A hollow plastic sleeve carries a charged film label into a mould. Please design the end piece that closes its small end and enters the label former and the mould first.

Datum is the sleeve's end face. There the sleeve is 272 across outside and 244 inside, with a 1.5 mm lead-in at the bore. It has six M5 threads, 18 deep, on a 256 circle. Air tubes inside come within 20 of the end.

You may add up to 45 beyond the face. Pins at 15 kV sit in the sleeve's wall, 37 behind it, so the piece must insulate, and damp must stay out of the hollow. The hall's air is humid.

There is no working load, only the piece's own weight at up to 15 m/s². Sixty are needed a year.

Insulation rules out metal, and humid air rules out polyamide, which would swell and upset the seal. I use ABS, turned from a round of thick plate; sixty a year don't pay for a mould.

The piece stands 38 mm out. A 10 mm spigot, 243.7 across, centres it in the sleeve with 0.3 of play. The spigot has a groove, 3 mm deep from the sleeve's bore, for an O-ring of 4 mm cord. That squeezes the ring by a quarter, and the sleeve's lead-in guides it home.

Inside, I bore it out to 232, leaving an 8 mm floor. It then weighs about 1 kg instead of 2.8. The remaining 20 mm wall takes the six M5 screws, whose heads are sunk 26 mm from the tip. So 12 mm of ABS is clamped, and a 25 mm screw finds 13 mm of thread.

The front edge has a 10 mm radius, to find its way into former and mould. At the joint, the outer edge has a 1.5 mm bevel.

CAD program (CadQuery, mm):

```python
"""Mandrel nose."""

import cadquery as cq

CLEARANCE = {3: 3.4, 4: 4.5, 5: 5.5, 6: 6.6, 8: 9, 12: 13.5}
COUNTERBORE = {4: 8, 5: 10, 6: 11, 8: 15}
SLEEVE_TIP = 272
SLEEVE_WALL = 12
SLEEVE_SCREWS = 6
NOSE_LENGTH, NOSE_RADIUS, NOSE_GROOVE = 38, 10, 1.5
NOSE_FLOOR, NOSE_BORE, NOSE_SPIGOT, NOSE_SINK = 8, 232, 10, 26
PLASTIC_PLAY = 0.3
SEAL_ROOM = 3
SEAL_GROOVE = 5.2
SEAL_LEAD = 1.5


def turned(points):
    """Revolves a half section of (radius, z) points."""
    return cq.Workplane("XZ").polyline(points).close().revolve(360, (0, 0, 0), (0, 1, 0))


SLEEVE_THROAT = SLEEVE_TIP - 2 * SLEEVE_WALL - 4
NOSE_SEAL_Z = -SEAL_LEAD - SEAL_GROOVE / 2


def seal_groove(bore, z):
    return (
        cq.Workplane("XZ")
        .moveTo(bore / 2, z)
        .rect(2 * SEAL_ROOM, SEAL_GROOVE)
        .revolve(360, (0, 0, 0), (0, 1, 0))
    )


spigot, floor = (SLEEVE_THROAT - PLASTIC_PLAY) / 2, NOSE_LENGTH - NOSE_FLOOR
nose = (
    turned([(0, floor), (NOSE_BORE / 2, floor), (NOSE_BORE / 2, -NOSE_SPIGOT), (spigot - 1, -NOSE_SPIGOT), (spigot, 1 - NOSE_SPIGOT), (spigot, 0),
            (SLEEVE_TIP / 2 - NOSE_GROOVE, 0), (SLEEVE_TIP / 2, NOSE_GROOVE), (SLEEVE_TIP / 2, NOSE_LENGTH), (0, NOSE_LENGTH)])
    .edges(">Z")
    .fillet(NOSE_RADIUS)
    .cut(seal_groove(SLEEVE_THROAT, NOSE_SEAL_Z))
    .faces(">Z")
    .workplane(origin=(0, 0, 0))
    .polarArray((SLEEVE_TIP - SLEEVE_WALL - 4) / 2, 0, 360, SLEEVE_SCREWS)
    .cboreHole(CLEARANCE[5], COUNTERBORE[5], NOSE_SINK)
)

result = nose
```
